Two aluminium parts are screwed together metal to metal, and water must not get in between them. One has a flat face; the other has a rectangular recess for a seal.

- Recess: 47 x 72 mm, 2.4 mm deep, corner radius 2.5.
- Screw bosses and a cable grommet stand inside it. From the recess's centre, they need everything within ±17.5 mm along the short side and ±31.5 mm along the long side.
- The joint is static, closed by M5 screws, and rarely opened.
- Water jets to IP65 outside, with some oil mist; about 100 °C at full load.
- Each product has two such joints: 20,000 seals a year.

A flat frame fills this recess, so it is cut from NBR sheet with a steel-rule die, a cheap tool for a flat shape. NBR stands oil mist. 100 °C is about its long-term limit, so its set has to be tested.

The sheet is 3 mm thick. The aluminium parts meet and stop it at 2.4, a squeeze of 20% that doesn't depend on how hard the screws are tightened.

The frame is 46.6 x 71.6 outside, 0.2 mm clear of the recess all round so that it drops in. The band is 3.5 mm wide. Squeezed, it spreads by about 0.9 mm, and beside the bosses there is 1.0 mm for that in all. A wider band would jam there and hold the joint open.

The model, in CadQuery:

```python
"""Foot gasket."""

import cadquery as cq

CORNER_R = 2.5
LAND_W = 76
LAND_RIM = 2
FOOT_GASKET_T = 3
FOOT_RECESS = (47, LAND_W - 2 * LAND_RIM)
FOOT_GASKET = (0.2, 3.7)


def foot_recess(inset, thickness):
    return (
        cq.Workplane("XY")
        .rect(FOOT_RECESS[0] - 2 * inset, FOOT_RECESS[1] - 2 * inset)
        .extrude(thickness)
        .edges("|Z")
        .fillet(max(CORNER_R - inset, 2))
    )


band = FOOT_GASKET
thickness = FOOT_GASKET_T

result = foot_recess(band[0], thickness).cut(foot_recess(band[1], thickness))
```
